A humanoid robot stands on a metal foot plate with a rubber sole. It needs a shoe that hides the plate and takes kicks and scrapes; the plate carries the weight. Datum: the ankle's centre, 64 above the floor.

- Foot plate: top 46 below datum, from 76 behind to 142 ahead, up to 63 wide.
- Two M4 countersunk screws come up through the plate on the centre line, 84 and 118 ahead, and stand 6 above it.
- Sole: top 58 below datum, from 88 behind to 158 ahead, 79 wide; glued on last.
- Shank: a fork 48 wide over its 26 dia bosses on the pitch axis. It leans 31° forward and 27° back, and rolls 20° each way.
- Two ankle uprights stand on the plate, 28 wide, one from 27 to 37 ahead of the datum and one the same behind, up to 14 above it.
- Rod eyes, 26 dia, sit level with the datum, 66 behind it.
- Room: 280 long, 100 wide.
- Smooth and shoe-like, the same for left and right. 120 a year.

A double-curved shape at 120 a year points to sintered PA12, painted. It needs no mould and takes a kick without cracking.

The shell is 2.5 thick, 254 long and 88 wide. It has no floor: a lip 2.5 thick runs round the inside of its lower rim, and the foot plate sits within the lip with about 1 to spare. Rim and lip end 0.15 above the level of the sole's top, which is the glue line.

The rim alone would leave the glue nothing to hold. It is 85 wide over its outside and about 3 thick, and the 79 wide sole reaches only to its inner edge. The sole lies under the rim by less than 1 beside the ankle, and misses it by about 1 at the ball of the foot and 3 at the toe. Only the two screws would then hold the shoe, both near the front, and its heel would be loose. The lip fills the space between rim and foot plate, so the sole is glued to a band 3 wide beside the heel, 7 at the ball of the foot, 11 at the back and 15 at the toe. The rim overhangs the sole by 2 to 5.

From the ankle back, the upper rim lies 14 below the datum. That is just under the 13 mm radius of the fork's bosses and the rod eyes, and the bosses roll inside the side walls. In front, the edge climbs at 34° from vertical, close to the shank's furthest lean of 31°, and the fork stays about 20 behind it there. The front upright sets the limit: the edge passes about 4 ahead of it, so the instep is covered nearly as far as the upright allows.

Two 13 mm bosses run from the roof down to the foot plate, each with a 5 mm hole for a heat-set M4 insert. The screws then pull the shoe down from below and stay out of sight. The instep also has a 36 × 20 window.

CAD program (build123d, mm):

```python
"""Shoe."""

import functools
import math
from bisect import bisect
from itertools import accumulate
from build123d import *

ANKLE_Z = 64
WALL = 2.5
BOND = 0.15  # glue line between lip and sole
FAR = 600  # clear of any piece
HEAD_D = {1.6: 3, 2: 3.8, 2.5: 4.5, 3: 5.5, 4: 7, 5: 8.5, 6: 10, 8: 13}
CUT, KEEP = Mode.SUBTRACT, Mode.INTERSECT
X, Y, Z = (1, 0, 0), (0, 1, 0), (0, 0, 1)
NY = (0, -1, 0)
AXES = {"x": Vector(X), "y": Vector(Y), "z": Vector(Z)}
sin, cos = (lambda a: math.sin(math.radians(a))), (lambda a: math.cos(math.radians(a)))


def across(axis, at):
    """The sketch plane square to an axis: (y, z) for x, (x, z) for y, (x, y) for z."""
    return {"x": Plane.YZ.offset(at), "y": Plane.XZ.offset(-at), "z": Plane.XY.offset(at)}[axis]


def box(u0, u1, v0, v1, r=0):
    return [(u0, v0, r), (u1, v0, r), (u1, v1, r), (u0, v1, r)]


def outline(points):
    """A closed wire through corners (u, v) or (u, v, radius); radii shrink where a side is too short for them."""
    corners, count, runs = [Vector(p[0], p[1]) for p in points], len(points), []
    sides = [(corners[k - 1] - here, corners[(k + 1) % count] - here) for k, here in enumerate(corners)]
    halves = [back.get_angle(on) / 2 for back, on in sides]
    reaches = [(p[2] if len(p) > 2 and half < 89.9 else 0) * cos(half) / sin(half) for p, half in zip(points, halves)]
    for k, (here, (back, on), half) in enumerate(zip(corners, sides, halves)):
        reach = reaches[k] and reaches[k] * min(1, back.length / (reaches[k] + reaches[k - 1]), on.length / (reaches[k] + reaches[(k + 1) % count]))
        back, on = back.normalized(), on.normalized()
        runs.append((here + back * reach, here + (back + on).normalized() * reach * (1 - sin(half)) / cos(half), here + on * reach) if reach else (here,))
    edges = [Edge.make_three_point_arc(*run) for run in runs if len(run) == 3]
    edges += [Edge.make_line(a[-1], b[0]) for a, b in zip(runs, runs[1:] + runs[:1]) if (a[-1] - b[0]).length > 1e-6]
    return Wire(edges)


def slab(axis, points, start, end, mode=Mode.ADD):
    """An outline, or several, extruded along an axis."""
    with BuildSketch(across(axis, start)) as sketch:
        for one in points if isinstance(points[0], list) else [points]:
            add(Face(outline(one)))
    extrude(sketch.sketch, end - start, dir=AXES[axis], mode=mode)


def disc(axis, centres, d, start, end, mode=Mode.ADD, bore=0):
    """Round bosses or holes along an axis."""
    with BuildSketch(across(axis, start)) as sketch:
        with Locations(*(centres if isinstance(centres, list) else [centres])):
            Circle(d / 2)
            if bore:
                Circle(bore / 2, mode=CUT)
    extrude(sketch.sketch, end - start, dir=AXES[axis], mode=mode)


def oval(row, turn):
    """The point of a row (z, x0, x1, y0, y1, front, back, mid) at an angle from +x; front and back: 2 an ellipse, 4 nearly square."""
    z, x0, x1, y0, y1, front, back, mid = row
    power, deep = (back, y1 - mid) if sin(turn) > 0 else (front, y0 - mid)
    return Vector((x0 + x1) / 2 + (x1 - x0) / 2 * math.copysign(abs(round(cos(turn), 9)) ** (2 / power), cos(turn)), mid + deep * abs(round(sin(turn), 9)) ** (2 / power), z)


def spaced(row, start, count):
    """Points at even steps along half of a row."""
    fine = [oval(row, start + k * 0.75) for k in range(241)]
    run = [0, *accumulate((b - a).length for a, b in zip(fine, fine[1:]))]
    spots = [(bisect(run, s := run[-1] * k / count) - 1, s) for k in range(1, count)]
    return [fine[0], *(fine[i] + (fine[i + 1] - fine[i]) * ((s - run[i]) / (run[i + 1] - run[i])) for i, s in spots), fine[-1]], run[-1] / count


def section(row, count=12):
    halves = [(spaced(row, start, count), way) for start, way in ((0, 1), (180, -1))]
    return Wire([Edge.make_spline(points, [Vector(0, way * step), Vector(0, -way * step)], parameters=list(range(count + 1)), scale=False) for (points, step), way in halves])


def even(rows, count):
    """Rows at even steps, on curves that pass through the given ones and never overshoot them."""
    steps = [math.hypot(b[0] - a[0], max(abs(v - u) for u, v in zip(a[1:5], b[1:5]))) for a, b in zip(rows, rows[1:])]
    rates = [[(v - u) / h for u, v in zip(a, b)] for a, b, h in zip(rows, rows[1:], steps)]
    slopes = [rates[0], *([2 * p * q / (p + q) if p * q > 0 else 0 for p, q in zip(a, b)] for a, b in zip(rates, rates[1:])), rates[-1]]
    out = []
    for i in range(count):
        s, k = i * sum(steps) / (count - 1), 0
        while k < len(steps) - 1 and s > steps[k]:
            s, k = s - steps[k], k + 1
        t, h = s / steps[k], steps[k]
        out.append([(1 + 2 * t) * (1 - t) ** 2 * a + t * (1 - t) ** 2 * h * p + t * t * (3 - 2 * t) * b + t * t * (t - 1) * h * q for a, b, p, q in zip(rows[k], rows[k + 1], slopes[k], slopes[k + 1])])
    return out


def sunk(rows, depth):
    """The rows of the surface that lies so deep under the given one."""
    out = []
    for k, row in enumerate(rows):
        a, b = rows[max(k - 1, 0)], rows[min(k + 1, len(rows) - 1)]
        lean = [math.atan2((b[i] - a[i]) * way, b[0] - a[0]) for i, way in zip((1, 2, 3, 4), (1, -1, 1, -1))]
        drop = depth * sum(map(math.sin, lean)) / 4
        inward = [max((abs(depth) - math.copysign(1, depth) * drop * math.sin(t)) / math.cos(t), 0.2 * abs(depth)) for t in lean]
        out.append([row[0] - drop, *(row[i] + way * math.copysign(min(w, 2.5 * abs(depth)), depth) for i, way, w in zip((1, 2, 3, 4), (1, -1, 1, -1), inward)), *row[5:]])
    return out


@functools.cache
def skin(rows, depth=0, count=22):
    """A smooth solid through rows that rise along z, or the one so deep under it."""
    return Solid.make_loft([section(row) for row in sunk(even(rows, count), depth)])


SOLE, FOOT_PLATE = 6, 12
FOOT_TOP = SOLE + FOOT_PLATE - ANKLE_Z
SHOE_SCREWS = [(0, -84), (0, -118)]
# The shoe's rows run forward from the ankle, with heights above the floor; "front" shapes their lower half, "back" the upper
SHOE_ROWS = ((-91, -10, 10, 0, 58, 3, 3, 24), (-85, -23, 23, -5, 68, 4, 3, 22), (-66, -33, 33, -6, 78, 4, 3, 20), (-20, -34, 34, -6, 80, 4, 3.2, 20), (25, -35, 35, -6, 74, 4, 2.5, 18),
             (70, -42, 42, -5, 57, 3.6, 2.2, 17), (110, -44, 44, -4, 46, 3.4, 2.3, 17), (141, -36, 36, -3, 39, 3.2, 2.3, 16), (157, -22, 22, -1, 32, 3, 2.3, 15), (163, -8, 8, 4, 23, 2, 2, 14))


def private():
    return BuildPart(mode=Mode.PRIVATE)


def boss_d(d):
    return HEAD_D[d] + 6


def insert_seats(axis, centres, d, face, way):
    disc(axis, centres, d + 1, face, face + way * (d + 5), CUT)


SHOE_RIM, SHOE_MOUTH, SHOE_WINDOW = 50, -48, box(-18, 18, -76, -56, 4)
# The foot plate's outline with about 1 to spare
PLATE_HOLE = [(27, 77, 20), (28, -30, 60), (33, -100, 60), (21, -143, 18), (-21, -143, 18), (-33, -100, 60), (-28, -30, 60), (-27, 77, 20)]

lying, floor = Plane((0, 0, -ANKLE_Z), X, NY).location, SOLE + BOND - ANKLE_Z
with private() as room:
    add(skin(SHOE_ROWS, WALL).moved(lying))
    slab("z", box(-FAR, FAR, -FAR, FAR), -FAR, floor + WALL, CUT)  # leaves a lip round the foot plate, for the glue
    slab("z", PLATE_HOLE, -FAR, FOOT_TOP)
    disc("z", SHOE_SCREWS, boss_d(4), FOOT_TOP, 0, CUT)
with BuildPart() as shoe:
    add(skin(SHOE_ROWS).moved(lying))
    add(room.part, mode=CUT)
    slab("x", [(-FAR, floor), (FAR, floor), (FAR, SHOE_RIM - ANKLE_Z), (SHOE_MOUTH + 16, SHOE_RIM - ANKLE_Z, 14), (SHOE_MOUTH, 10), (-FAR, 10)], -FAR, FAR, KEEP)
    slab("z", SHOE_WINDOW, -30, 10, CUT)
    insert_seats("z", SHOE_SCREWS, 4, FOOT_TOP, 1)

result = shoe.part
```
